Axle for the knee of a walking robot. It belongs to the lower leg and turns in the thigh. All x values count from the knee's middle.

- Two taper roller bearings, bore 20 mm, between x = ±19. Their inner rings are slid on and clamped from the sides.
- The lower leg's two cheeks begin at x = ±20. Each has a 20 mm recess, 4 mm deep, and behind it a 6.6 mm hole that is open to the outside.
- The cheeks must be drawn together against the bearings, to set their play.
- Worst load: a rod pulls at the inner cheek with 12 kN, 35 mm from the middle, so that the recess there loads the axle with about 16 kN. The direction changes with every step.
- 100 a year, indoors.

The load sits close to the axle's end. 16 kN in the inner recess, about 7.5 mm outside the bearing's centre of pressure, bends a solid 20 mm bar with 120 N·m, or some 150 MPa. Aluminium 7075 tires near 160 MPa when the load reverses, so I use 42CrMo4 steel.

The axle is a plain cylinder, 19.99 mm across, so the inner rings slide on. It is 48 mm long and fills both recesses. Each end has an M6 thread 14 mm deep. A screw through each cheek pulls it inward and clamps the bearings, with shims to set the play. The thread removes only about 1 % of the bending strength at the loaded section.

Turning from bar does it all: diameter, 0.5 mm lead-ins and both threads. Blackening protects it.

The part in CadQuery (millimetres):

```python
"""Knee axle, drawn along z, which is the brief's x. The knee's middle is the origin."""

import cadquery as cq

TAPPED = {3: 7, 4: 10.5, 5: 13, 6: 14}  # depth of blind threads
LEAD_IN = 0.5
KNEE_BEARING = (20, 42, 15)
SHANK_HALF, AXLE_SEAT = 20, 4

r, half = KNEE_BEARING[0] / 2 - 0.005, SHANK_HALF + AXLE_SEAT
axle = (
    cq.Workplane("XY")
    .circle(r)
    .extrude(half, both=True)
    .faces("<Z or >Z")
    .edges()
    .chamfer(LEAD_IN)
)
for side in (">Z", "<Z"):
    axle = axle.faces(side).workplane(origin=(0, 0, 0)).hole(6, TAPPED[6])

result = axle
```
